The wheel of a small transport robot must come off without disturbing its shaft bearing. This part stays on the shaft and carries the wheel.

Take z = 0 at the face of a 16 mm spacer on the shaft, outward positive.

- Shaft: 12 mm, with a 4 x 4 x 10 key that stands 1.5 mm proud, from z = 0.5 to 10.5.
- Wheel: its web lies at z = 16, flat over 35 mm diameter, with three M4 clearance holes on a 23 mm circle. The shaft runs on to z = 19.5 and centres the wheel in the web's own 12 mm bore. The cavity behind the web is about 45 mm wide. An end screw in the shaft clamps web, flange and spacer together.
- Screw heads stand still 2 mm behind z = 0, between radii 14 and 21.

Peak torque is 2.4 N m either way, and the wheel carries up to 210 N. Indoors, with lint. Quantity: 8,000 a year.

A plain ring does the job: 12 mm bore, 32 mm outside, 16 mm long. It is turned from aluminium 6061-T6 bar, and the keyway is broached through.

The outside stays within the wheel's 35 mm flat, and leaves 2.5 mm of metal outside the M4 threads on the 23 mm circle. The threads run right through, so chips fall out.

At peak torque the key pushes with 2.4 / 0.006 = 400 N. Its straight side bears on 1.5 x 6 mm, which gives 44 MPa; the alloy takes several times that, so steel would only add mass. The keyway lies midway between two of the threaded holes, where the ring has most metal. Edges are broken 0.5 mm, so the bore starts easily on the shaft.

The part in CadQuery (millimetres):

```python
"""Wheel flange."""

import cadquery as cq

HUB_PCD = 23
SHAFT_D = 12
FLANGE_D = 32
FLANGE_L = 16
LEAD_IN = 0.5
KEY = 4
KEY_ROOM = 1.8

flange = (
    cq.Workplane("XY")
    .circle(FLANGE_D / 2)
    .circle(SHAFT_D / 2)
    .extrude(FLANGE_L)
    .faces("<Z or >Z")
    .edges()
    .chamfer(LEAD_IN)
)

keyway = cq.Workplane("XY").box(
    SHAFT_D / 2 + KEY_ROOM, KEY, FLANGE_L, centered=(False, True, False)
)
flange = flange.cut(keyway)

flange = (
    flange.faces(">Z")
    .workplane(origin=(0, 0, 0))
    .polarArray(HUB_PCD / 2, 60, 360, 3)
    .hole(4)  # M4 through
)

result = flange
```
